A floor scrubber's brush deck and its wiper each hang from the chassis on two parallel arms, one above the other, so that they rise and fall without tilting. Design that arm; all four in a machine should be alike.

- Pivots: two 8 mm pins, parallel, 90 mm apart.
- Each pin turns in two flanged polymer bushes, 10 mm outside, to be pressed into the arm. Their flanges are 15 mm across and 1 mm thick and face outwards.
- The brackets at both ends leave 75 mm between their cheeks.
- The second arm runs parallel, its pins 35 mm above or below. Neither may touch the other from 10 degrees up to 14 degrees down.
- Worst load, when a front corner of the deck catches a wall: 600 N lengthwise in either side of the arm, pulling on one side and pushing on the other, with 120 N sideways.
- Wet surroundings, detergent.
- 6,000 a year.

The corner load tries to skew the arm, so I want two sides as far apart as the brackets allow, joined stiffly. One blank of 3 mm S235, laser-cut and bent into a channel, gives that without a weld. Powder coat keeps the wet off.

It is 72 mm wide. With two 1 mm flanges that makes 74 mm, which leaves 0.5 mm at each cheek. The sides are 20 mm deep. Beside a 10 mm hole, 30 mm² remains, so 600 N gives 20 MPa. The web is 40 mm long and sits between the pivots, which leaves 25 mm of free side at each end. With that play at the cheeks only one flange bears at a time, so one side takes the whole 120 N there: 120 x 25 / 30 = 100 MPa. The 600 N adds 10 MPa on the full 60 mm², and S235 yields at 235 MPa.

The web hangs 18 mm below the pin line. The other arm's upper edge is still about 6 mm away at the steepest angle. The bush holes are reamed in line after bending, since bending alone would not keep both sides true.

The part in build123d (millimetres):

```python
"""Link."""

import math
from build123d import *

X, Y, Z = Vector(1, 0, 0), Vector(0, 1, 0), Vector(0, 0, 1)


def closed(*parts):
    """A wire through edges and corner points, joined by straight lines."""
    ends = [(p @ 0, p @ 1) if isinstance(p, Edge) else (Vector(p), Vector(p)) for p in parts]
    links = [Edge.make_line(a[1], b[0]) if (a[1] - b[0]).length > 1e-5 else None for a, b in zip(ends, ends[1:] + ends[:1])]
    return Wire([e for pair in zip(parts, links) for e in pair if isinstance(e, Edge)])


def prism(wire, way):
    return Solid.extrude(Face(wire), Vector(way))


def cone(at, way, d0, d1, length):
    plane = Plane(Vector(at), z_dir=Vector(way))
    return Solid.make_cylinder(d0 / 2, length, plane) if d0 == d1 else Solid.make_cone(d0 / 2, d1 / 2, length, plane)


def rod(at, way, d, length):
    return cone(at, way, d, d, length)


def outline(plane, corners):
    """A polygon on a plane, as a wire; a corner's third number is its radius."""
    parts, spots = [], [Vector(c[0], c[1]) for c in corners]
    for k, c in enumerate(corners):
        here = spots[k]
        if len(c) < 3 or not c[2]:
            parts.append(plane.from_local_coords(here))
            continue
        a, b = (spots[k - 1] - here).normalized(), (spots[(k + 1) % len(spots)] - here).normalized()
        half = math.acos(a.dot(b)) / 2
        back, middle = c[2] / math.tan(half), (a + b).normalized() * (c[2] / math.sin(half) - c[2])
        parts.append(Edge.make_three_point_arc(*(plane.from_local_coords(here + v) for v in (a * back, middle, b * back))))
    return closed(*parts)


def facing_front(y, x=0, z=0):
    """Sketch plane with x across and z up, facing -y."""
    return Plane((x, y, z), X, -Y)


def facing_side(x, y=0, z=0):
    """Sketch plane with y across and z up."""
    return Plane((x, y, z), Y, X)


def parallel(path, by):
    """Straight runs with rounded corners (u, v, radius), moved to their left by a distance."""
    ways = [Vector(b[0] - a[0], b[1] - a[1]).normalized() for a, b in zip(path, path[1:])]
    out = []
    for corner, a, b in zip(path, ways[:1] + ways, ways + ways[-1:]):
        shift = Z.cross(a + b) * (by / (1 + a.dot(b)))
        radius = corner[2] - math.copysign(1, a.cross(b).Z) * by if len(corner) > 2 else 0
        out.append((corner[0] + shift.X, corner[1] + shift.Y, radius))
    return out


LINK_L = 90
LINK_W = 72
LINK_T = 3


def flat(plane, corners, t):
    return prism(outline(plane, corners), plane.z_dir * t)


def bent(plane, path, t, length, r=None):
    """A strip of sheet along its middle line, with bends of inner radius r."""
    line = [path[0], *((*c, (r or t) + t / 2) for c in path[1:-1]), path[-1]]
    return flat(plane, parallel(line, t / 2) + parallel(line, -t / 2)[::-1], length)


def bent_along_y(path, t, y0, y1, r=None):
    return bent(facing_front(y1), path, t, y1 - y0, r)


t, x, web = LINK_T, (LINK_W - LINK_T) / 2, (25, 65)
with BuildPart() as link:
    add(bent_along_y([(-x, 0), (-x, -16.5), (x, -16.5), (x, 0)], t, *web))
    for side in (-1, 1):
        add(flat(facing_side(side * x - t / 2), [(-10, 10, 9.5), (-10, -10, 9.5), (web[0], -10), (web[1], -10), (LINK_L + 10, -10, 9.5), (LINK_L + 10, 10, 9.5)], t))
    add([rod((-50, y, 0), X, 10, 100) for y in (0, LINK_L)], mode=Mode.SUBTRACT)  # reamed for the bushes

result = link.part
```
